The sheet cover of a gantry's bridge is lowered over a carriage arm that sticks out through its front wall. For this the wall has a notch, 110 mm wide, running from the lower edge up into a long horizontal slot. We need a piece that bridges the notch once the cover is down.

Heights are from the cover's lower edge. The slot begins at 20 mm, and the arm runs along it from 23 mm up. Two M3 press nuts sit in the wall at 14 mm, 136 mm apart; the notch's edges are 17 mm and 9 mm inside them. The two sides of the notch may shift a little after bending.

Outside the wall, part of the carriage passes 5 mm in front of it, so the piece and its screw heads (1.7 mm high) must fit in that gap. There is no load beyond handling. Annual need: 60.

This is a flat strip screwed to the outside of the wall. The 5 mm gap decides the thickness: 1.5 mm of sheet plus a 1.7 mm screw head leaves 1.8 mm to the passing carriage.

It is 12 mm high and centred on the nuts, so it ends level with the slot at 20 mm and stays 3 mm below the arm. An opening 8 mm high remains under it. It is 152 mm long, which leaves 8 mm beyond each screw.

The screw holes are slots 9 mm long and 3.4 mm wide. Each leaves its screw 3 mm each way, so the two together take up 6 mm of sideways shift each way between the two halves of the cut wall, and the strip then ties those halves together.

DC01 sheet is laser-cut with 1 mm corner radii. The strip is small enough to tumble, which breaks its edges before powder coating.

The model, in build123d:

```python
"""Cover strip. Origin: midway between the two nuts, 14 mm above the cover's lower edge, on the wall's outer face; -Y points away from the wall."""

from functools import cache
from build123d import *

def row(count, pitch):
    """Evenly spaced places about zero."""
    return [(k - (count - 1) / 2) * pitch for k in range(count)]


CLEAR = {2: 2.4, 3: 3.4, 4: 4.5, 5: 5.5}
COVER_T = 1.5
STRIP_HOLES = row(2, 136)
CUT = Mode.SUBTRACT


def slab(xs, ys, zs, mode=Mode.ADD):
    """A box; each size is (from, to), or a length that is centred."""
    spans = [s if isinstance(s, tuple) else (-s / 2, s / 2) for s in (xs, ys, zs)]
    with Locations(tuple((a + b) / 2 for a, b in spans)):
        Box(*(abs(b - a) for a, b in spans), mode=mode)


@cache
def make_cover_strip():
    with BuildPart() as p:
        slab(2 * STRIP_HOLES[1] + 16, (-COVER_T, 0), 12)
        fillet(p.edges().filter_by(Axis.Y), 1)
        with BuildSketch(Plane.XZ):
            with Locations(*[(x, 0) for x in STRIP_HOLES]):
                SlotOverall(9, CLEAR[3])
        extrude(amount=COVER_T, mode=CUT)
    return p.part


result = make_cover_strip()
```
